The front of our contactor needs a cover that holds magnet and coil in place and comes off with a screwdriver when the coil is renewed. Sizes in mm from the middle of the housing's rim, 82×69, heights outward.

- Housing: 3.8 holes, 13 deep, at (±34.5, 14).
- Magnet: its back, 20×58 with the length along y, stands 4 high. Each closing knocks it outward. A silicone cushion, 18×4×2.5, goes on its middle, 18 along x, squeezed to 2; the cover must keep hold of it when removed.
- Coil terminals: plates 8 wide at x ±19.5, from y −20 to −32, tops 0.1 below the rim. Their screws, at y −28, stay reachable, with wires leaving downward. The plates must not lift.
- Indicator: a 3×8 plunger at (−35, 0), its end at height 9. It moves out 5.5 when the contactor closes and must show only then.

The coil runs warm. 4,000 a year.

Taking off two screws should free the coil, so one plate does all the holding. It is compression moulded in BMC, which keeps its shape beside a warm coil.

Its 10 mm thickness adds up from the rim: 4 mm of magnet, 2 mm of squeezed cushion and 4 mm of solid front to take the knocks. The indicator's end then lies 1 mm below the face at rest and stands 4.5 mm proud when the contactor has closed.

The cushion's pocket is 0.3 mm shorter than the cushion, so it grips the ends and the cushion comes away with the cover. The pocket is wider in the middle, because squeezed silicone has to bulge somewhere.

Two notches in the lower edge bare the terminal screws. Each stops at about y −24, so the cover overlaps the terminal plate by 4 mm and keeps it from lifting.

The screw seats are sunk 4 mm, which hides 3.5 mm heads. Two pockets beside the magnet core out the thick plate.

CAD program (CadQuery, mm):

```python
"""Coil cover. x and y are as in the brief; the housing's rim lies at z = 96, and z points outward."""

from math import copysign
import cadquery as cq

CENTRE = [(0, 0)]
DRAFT = 1
FRAME_W = 82
FRAME_H = 69
HOUSING_TOP = 96
FRONT_Z = 106
EAR_X = 34.5
FRONT_SCREWS, FRONT_SEAT = [(-EAR_X, 14), (EAR_X, 14)], 102
STACK = 20
CORE_L = 58
STACK_ROOM = STACK + 1  # takes a stack with one sheet too many
MAGNET_TOP = 100
COIL_WINDOW = 10.5
CUSHION = (18, 4)
CUSHION_FITTED = 2
COIL_SCREW_X = 19.5
COIL_SCREW_Y = -28
COIL_SCREWS = [(-COIL_SCREW_X, COIL_SCREW_Y), (COIL_SCREW_X, COIL_SCREW_Y)]
COIL_NOTCHES = [(x, -FRAME_H / 2) for x, _ in COIL_SCREWS]
INDICATOR_AT = (-35, 0)
AUX_X = -32.3


def drafted(sketch, z0, z1, at=CENTRE):
    """Extrudes a sketch from z0 to z1, narrowing by the draft, at each place."""
    plane = cq.Workplane("XY", origin=(0, 0, z0))
    return plane.pushPoints(at).placeSketch(sketch).extrude(z1 - z0, taper=DRAFT)


def slab(w, h, z0, z1, at=CENTRE, r=0):
    plan = cq.Sketch().rect(w, h)
    if r:
        plan = plan.vertices().fillet(r)
    return drafted(plan, z0, z1, at)


def post(d, z0, z1, at=CENTRE):
    return drafted(cq.Sketch().circle(d / 2), z0, z1, at)


part = slab(FRAME_W, FRAME_H, HOUSING_TOP, FRONT_Z, r=2.5)
part = part.faces(">Z").edges().fillet(0.8)
part = part.cut(slab(12, 2 * COIL_WINDOW, FRONT_Z, HOUSING_TOP, COIL_NOTCHES, r=1))  # their edges trap the coil terminals
part = part.cut(slab(49, 44, FRONT_Z, FRONT_Z - 3, [(0, -FRAME_H / 2)], r=1))
part = part.cut(slab(16, 12, FRONT_Z, FRONT_SEAT, [(x + copysign(2.5, x), y) for x, y in FRONT_SCREWS], r=1.5))
part = part.cut(post(4.8, FRONT_SEAT, HOUSING_TOP, FRONT_SCREWS))
part = part.cut(slab(STACK_ROOM, CORE_L + 0.5, HOUSING_TOP, MAGNET_TOP + 0.5))
for along, across in ((-0.3, -0.3), (-7, 2)):  # grips the cushion's ends, and lets its middle bulge
    part = part.cut(slab(CUSHION[0] + along, CUSHION[1] + across, MAGNET_TOP, MAGNET_TOP + CUSHION_FITTED, r=1))
part = part.cut(slab(13, 40, HOUSING_TOP, MAGNET_TOP, [(-COIL_SCREW_X, 10), (COIL_SCREW_X, 10)], r=2))
part = part.cut(slab(4, 9, FRONT_Z, HOUSING_TOP, [INDICATOR_AT]))
part = part.cut(slab(9, 3, FRONT_Z, HOUSING_TOP, [(AUX_X, -30), (-AUX_X, -30)]))

result = part
```
